Two halves pressed together by hand form the hollow tail of a toy dinosaur, and this is the left one, needed 100,000 times a year. From a datum in the notch where the tail meets the body (first figure rearward, second upward), the right half brings 2 mm pegs, 2.8 mm long, at (10.6, 5.6), (-5.5, -10.5) and (41, -3), while a mount inside the tail brings 2.4 mm pegs at (2.1, -8.3) and (9.2, 0.1) that start 3 mm from the joint plane and are 3.5 mm long. A loose link 2.2 mm thick is stored across the joint plane on the other half's peg at (10, -12.5) and mustn't rattle, and its hooked end reaches into the tail's back, to (28.6, 0.3) and (31.3, -1.0); the legs swing 17 mm out from that plane, and the tail should be light, since it hangs behind the feet.

The half has to be light and locate on five pegs. I mould it in ABS as an open shell with 1.2 mm walls. It draws straight off the joint plane, so the mould needs no slides.

The bevel round the notch cuts the flank down to 9.96 mm from the joint plane at the notch's edge. A room that simply followed the flank would reach 9.75 mm there and leave only about 0.2 mm, too thin to fill or to last. So the room's roof slopes down with the bevel, to 8.6 mm from the joint plane at that edge, which keeps 1.2 mm, measured square to the bevel.

The shell is about 65 mm long and at most 11 mm deep, well inside the legs. A crease along its side gives the flank a shape.

Three bosses, 4.0 mm across at the joint, have 2 mm sockets for the other half's pegs. Their depth of 3.2 mm lets the joint faces close before the pegs touch bottom. Two of the pegs are near the root, where the mount pulls, and one is toward the tip, which keeps the seam shut.

Two thicker bosses end 3 mm from the joint plane and take the mount's pegs. Another boss ends 1.1 mm from the plane, half the stored link's thickness, and holds the link on its peg. A wall closes the root above the notch. The back has a slot in a raised ridge, which clears the link's hooked end by 0.3 mm on each face, and the side a shallow groove.

The model, in build123d:

```python
"""Left tail."""

from math import atan2, cos, degrees, hypot, radians, sin, tan
from build123d import *

VIA = "via"
LEFT, RIGHT = 1, -1


def polar(start, length, angle):
    return start[0] + length * cos(radians(angle)), start[1] + length * sin(radians(angle))


def bearing(start, end):
    return degrees(atan2(end[1] - start[1], end[0] - start[0]))


def span(start, end):
    return hypot(end[0] - start[0], end[1] - start[1])


def seen_from(origin, point, turn=0):
    return polar((0, 0), span(origin, point), bearing(origin, point) - turn)


DRAFT = 1.0
PLAY = 0.2  # moulded pivots and end float
TIGHT = 0.04  # every other corner of a peg stays this far inside its hole
CRUSH = 0.2
LEAD_IN = 0.3
LEAN = 40  # the toy's body is tilted nose up by this angle; TAIL_ROOT, MOUNT_PLATE and MOUNT_PEGS are given in its tilted axes
PEG_D = 2
PEG_L = 2.8
TAIL_ROOT, TAIL_WALL = (10.5, 13.5), 1.2
TAIL_ROWS = [  # a point of the back, a point of the belly, place of the crease between them; half widths at back, crease and belly
    ((9, 10), (-11.5, -11.5), 0.6, 9.6, 11, 7.5),
    ((13, 7.5), (-4, -19), 0.56, 9.5, 11, 7.8),
    ((19, 3.8), (8, -21), 0.56, 9.3, 10.7, 7.8),
    ((25.5, 0.6), (22, -19.6), 0.56, 8.8, 9.9, 7.2),
    ((32.5, 0.2), (36.5, -15.8), 0.58, 7.9, 8.8, 6),
    ((39.5, 2), (45, -8.8), 0.6, 6.6, 7.2, 4.8),
    ((46, 5.3), (50.6, -1.4), 0.6, 5.2, 5.6, 3.8),
    ((52.4, 9.4), (54.8, 6.4), 0.55, 3.6, 3.8, 2.8)]
TAIL_TRIM = [(15, 14), (6.3, 4.8), (3.6, 3.9), (4.5, -2.4, VIA), (-2.6, -3.9), (-13, -15.2), (-5, -28), (60, -28), (55, 4), (53, 8.4, 1), (46, 14)]
TAIL_END_WALL = [(3, 3), (4.8, 2.6), (7.2, 3.8), (16, 13), (12, 15), (3, 6)]  # closes the root above the notch
TAIL_SEAM, TAIL_SEAM_W, TAIL_SEAM_DEPTH = [(23.6, 5), (25.6, -0.4), (25.2, -11), (19.5, -22)], 0.6, 0.25
TAIL_PEGS = [(10.6, 5.6), (-5.5, -10.5), (41, -3)]
TAIL_BOSS, TAIL_VENT = {LEFT: 4.4, RIGHT: 3.4}, 1.2  # sockets in the left half, pegs on the right
TAIL_SLOT, TAIL_SLOT_HALF = ((29.4, 0), 5, 6), 1.4  # middle, length, height
TAIL_RIDGE, TAIL_RIDGE_HALF = [(25.2, 0), (25.6, 2.1, 0.4), (32.8, 2, 0.4), (33.8, -0.4), (29, -0.8)], 2.6  # frames the slot
TAIL_BEVEL = ((0.2, 0.2), 20, 12.2, 65)  # round the notch: middle, diameter at a height, angle
MOUNT_PLATE = 17.5
MOUNT_PEGS = (8.5, 19.5)
MOUNT_HALF = 3
MOUNT_PEG_D = 2.4
MOUNT_PEG_L = 3.5
PINCER_PEG = (10, -12.5)
PINCER_PEG_D = 3.8
PINCER_T = 2.2
PINCER_BOSS = 5


def outline(points):
    """A face from a list of corners and arc points."""
    runs = zip([points[-1], *points], points, [*points[1:], points[0]])
    edges = [Edge.make_three_point_arc(a[:2], b[:2], c[:2]) if b[-1] == VIA else Edge.make_line(b[:2], c[:2]) for a, b, c in runs if c[-1] != VIA]
    with BuildSketch() as sketch:
        make_face(edges)
        for x, y, radius in (p for p in points if len(p) == 3 and p[2] != VIA):
            fillet(sketch.vertices().sort_by_distance((x, y, 0))[0], radius)
    return sketch.face()


def slab(points, z0, z1, taper=0):
    """An outline drawn from z0 to z1; it narrows on the way by the taper."""
    with BuildPart() as part:
        extrude(outline(points), amount=abs(z1 - z0), dir=(0, 0, 1))
        if taper:
            draft([face for face in part.faces() if abs(face.normal_at().Z) < 0.5], Plane.XY, taper)
    return Pos(0, 0, z0) * (part.part if z1 > z0 else part.part.mirror(Plane.XY))


def pin(at, d, z0, z1, taper=0, tip=0):
    """A round pin, boss or hole of diameter d at z0; it narrows toward z1, and ends there in a chamfer."""
    way, end = (1 if z1 > z0 else -1), d / 2 - abs(z1 - z0) * tan(radians(taper))
    crest = [(end, z1 - way * tip), (end - tip, z1)] if tip else [(end, z1)]
    with BuildPart() as part:
        with BuildSketch(Plane.XZ):
            Polygon((0, z0), (d / 2, z0), *crest, (0, z1), align=None)
        revolve(axis=Axis.Z)
    return Pos(at[0], at[1], 0) * part.part


def oblong(at, length, width, radius=None):
    """The corners of a rectangle about a point."""
    corners = [(at[0] + i * length / 2, at[1] + j * width / 2) for i, j in ((-1, -1), (1, -1), (1, 1), (-1, 1))]
    return [(*corner, radius) for corner in corners] if radius else corners


def plug(at, hole, z0, z1):
    """A peg of six sides; every other corner stands out and crushes in a round hole."""
    corners = [polar(at, hole / 2 + (-TIGHT if k % 2 else CRUSH / 2), 60 * k) for k in range(6)]
    return slab(corners, z0, z1) & pin(at, hole + 2 * CRUSH, z0, z1, tip=LEAD_IN + CRUSH)


def tail_body(wall=0):
    """Half of the tail, lofted through a fan of sections; with a wall, the room inside it."""
    rows, slope, sections = list(TAIL_ROWS), tan(radians(1.5 * DRAFT)), []
    if wall > TAIL_SEAM_DEPTH:  # the room ends short of the tip
        mix = lambda a, b: tuple(map(mix, a, b)) if isinstance(a, tuple) else a + 0.65 * (b - a)
        rows[-1] = mix(rows[-2], rows[-1])
    for back, belly, crease, w_back, w_crease, w_belly in rows:
        height = span(back, belly)
        small = min(1, (height - 2 * wall) / 16)
        base = -1 if wall else 0
        points = [(wall + base * slope, base), (wall + w_back * slope, w_back - wall, 0.9 * small), (crease * height, w_crease - wall, 4 * small),
                  (height - wall - w_belly * slope, w_belly - wall, 2.2 * small), (height - wall - base * slope, base)]
        way = Vector(belly[0] - back[0], belly[1] - back[1], 0).normalized()
        sections.append(Plane((*back, 0), x_dir=way, z_dir=way.cross(Vector(0, 0, 1))).location * outline(points))
    with BuildPart() as body:
        loft(sections)
    return body.part


def mount_seats():
    return [seen_from(TAIL_ROOT, (MOUNT_PLATE, v), LEAN) for v in MOUNT_PEGS]


def tail_bosses(side):
    """What stands in a half's room: the end wall, and bosses for its pegs, the mount and the pincer link."""
    top = TAIL_ROWS[0][4]
    with BuildPart() as bosses:
        add(slab(TAIL_END_WALL, top, -1, DRAFT))
        for at in TAIL_PEGS:
            add(pin(at, TAIL_BOSS[side], top, 0, DRAFT))
        for at in mount_seats():
            add(pin(at, MOUNT_PEG_D + 2.4, top, MOUNT_HALF, DRAFT))
            add(pin(at, MOUNT_PEG_D, MOUNT_HALF, MOUNT_HALF + MOUNT_PEG_L + PLAY), mode=Mode.SUBTRACT)
            add(pin(at, PEG_D, MOUNT_HALF, top, DRAFT), mode=Mode.SUBTRACT)
        add(pin(PINCER_PEG, PINCER_BOSS, top, PINCER_T / 2, DRAFT))
        add(pin(PINCER_PEG, PEG_D - 0.2, 0, top, DRAFT), mode=Mode.SUBTRACT)
    return bosses.part


side = LEFT

with BuildPart() as tail:
    add(tail_body())
    seam = [*((x - TAIL_SEAM_W / 2, y) for x, y in TAIL_SEAM), *((x + TAIL_SEAM_W / 2, y) for x, y in TAIL_SEAM[::-1])]
    add(slab(seam, -0.5, 15) - tail_body(TAIL_SEAM_DEPTH), mode=Mode.SUBTRACT)
    add(slab(TAIL_RIDGE, 0, TAIL_RIDGE_HALF, DRAFT))
    middle, d, height, angle = TAIL_BEVEL
    add(pin(middle, d, height, height - 3, angle), mode=Mode.SUBTRACT)
    roof = height - TAIL_WALL / sin(radians(angle))  # the room slopes down with the bevel, a full wall under it
    add(tail_body(TAIL_WALL) - pin(middle, d, roof, roof - 3, angle) - tail_bosses(side), mode=Mode.SUBTRACT)
    add(slab(TAIL_TRIM, -1, 15, DRAFT), mode=Mode.INTERSECT)
    add(slab(oblong(*TAIL_SLOT), -1, TAIL_SLOT_HALF), mode=Mode.SUBTRACT)
    if side == LEFT:
        for at in TAIL_PEGS:
            add(pin(at, PEG_D, 0, PEG_L + 0.4), mode=Mode.SUBTRACT)
        for at in TAIL_PEGS[:2]:
            add(pin(at, TAIL_VENT + 0.2, 12, PEG_L, DRAFT), mode=Mode.SUBTRACT)
    else:
        for at in TAIL_PEGS:
            add(plug(at, PEG_D, 0, -PEG_L))
        add(pin(PINCER_PEG, PINCER_PEG_D, PINCER_T / 2, PLAY - PINCER_T / 2, tip=LEAD_IN) - pin(PINCER_PEG, PEG_D - 0.1, -2, 2, DRAFT))
        mirror(about=Plane.XY, mode=Mode.REPLACE)

result = tail.part
```
